- The brake of a bar clamp: it lets the bar slide rearward, stops it going forward, and frees it when a finger pulls its lower end rearward.
- Datum: bar axis at the lever's rear face when square.
- Bar: 15 mm high (+0 / −0.043), 5 mm thick, edges R1.5, 45 HRC steel.
- Hook in the frame: holds the front face 22 mm above the axis; its roof is 26 mm above.
- Spring: 5 mm across, presses the rear face forward with 29 N, 13 mm above the axis.
- Stop: a lug meets the rear face 10 mm below the axis when the lever is square.
- Trigger: its finger face is 13.5 mm behind the datum, and a finger must fit between.
- Load: 600 N forward from the bar. Wanted: release from 400 N with 75 N.
- Friction may fall to 0.12. Dusty shops.
- 300,000 a year.

I choose 3 mm C45 strip. Tilted to its bite, it touches the bar with two edges that stand √(15.15² + 3² − 15²) = 3.7 mm apart along the bar. At a friction of 0.12 it locks if the hook is more than 3.7 / 0.24 = 15.4 mm off the axis, and it is 22 mm off.

At 600 N the bite is 600 × 22 / 3.7 = 3,600 N, and the legs beside the slot see about 570 MPa. That calls for hardening, to 50 HRC. The slot, 15.15 × 5.6 mm, bites at 2.6 degrees.

The tail bends 29 degrees forward, away from the trigger, which leaves about 25 mm for a finger at its tip. The tip is 63 mm below the hook. Release from 400 N, against the spring and at a friction of 0.18, takes (400 × 22 + 29 × 9 − 3.7 × 400 / 0.36) / 63 = 79 N there, more than the 75 N wanted. The tail's straight part must grow from 23 to 30 mm: the tip is then 69 mm below the hook and takes 4,950 / 69 = 72 N, and it stands only about 1 mm further from the trigger.

A progressive die pierces and shaves the slot, trims, bends and cuts off. The webs beside the slot are 4.2 mm, over one thickness, and the bend starts 6.4 mm below the slot, so neither distorts it. The tip's corners are rounded 3 mm.

CAD program (CadQuery, mm):

```python
"""Release lever. Its rear face lies on Z = 0, with the slot about the origin; the tail is bent up."""

import math

import cadquery as cq

BAR_H = 15
BAR_T = 5
BAR_R = 1.5
SLOT_H, SLOT_W, SLOT_R = BAR_H + 0.15, BAR_T + 0.6, BAR_R  # shaved to size in the die, +0.03 / -0
LEVER_T, LEVER_W, LEVER_TOP, LEVER_KNEE, LEVER_TAIL = 3, 14, 23.5, -14, 23
LEVER_BEND, LEVER_R, LEVER_TIP_R = 29, 12, 3

slot = cq.Workplane("XY").rect(SLOT_W, SLOT_H).extrude(LEVER_T).edges("|Z").fillet(SLOT_R)

bend = math.radians(LEVER_BEND)
outer_r = LEVER_R + LEVER_T
end = (LEVER_KNEE - outer_r * math.sin(bend), outer_r * (1 - math.cos(bend)))

# side profile, from the top along the rear face to the tip and back
lever = (
    cq.Workplane("YZ")
    .moveTo(LEVER_TOP, 0)
    .lineTo(LEVER_KNEE, 0)
    .tangentArcPoint(end, relative=False)
    .polarLine(LEVER_TAIL, 180 - LEVER_BEND)
    .polarLine(LEVER_T, 90 - LEVER_BEND)
    .polarLine(LEVER_TAIL, -LEVER_BEND)
    .tangentArcPoint((LEVER_KNEE, LEVER_T), relative=False)
    .lineTo(LEVER_TOP, LEVER_T)
    .close()
    .extrude(LEVER_W / 2, both=True)
    .cut(slot)
)

result = lever.faces("<Y").edges("not |X").fillet(LEVER_TIP_R)
```
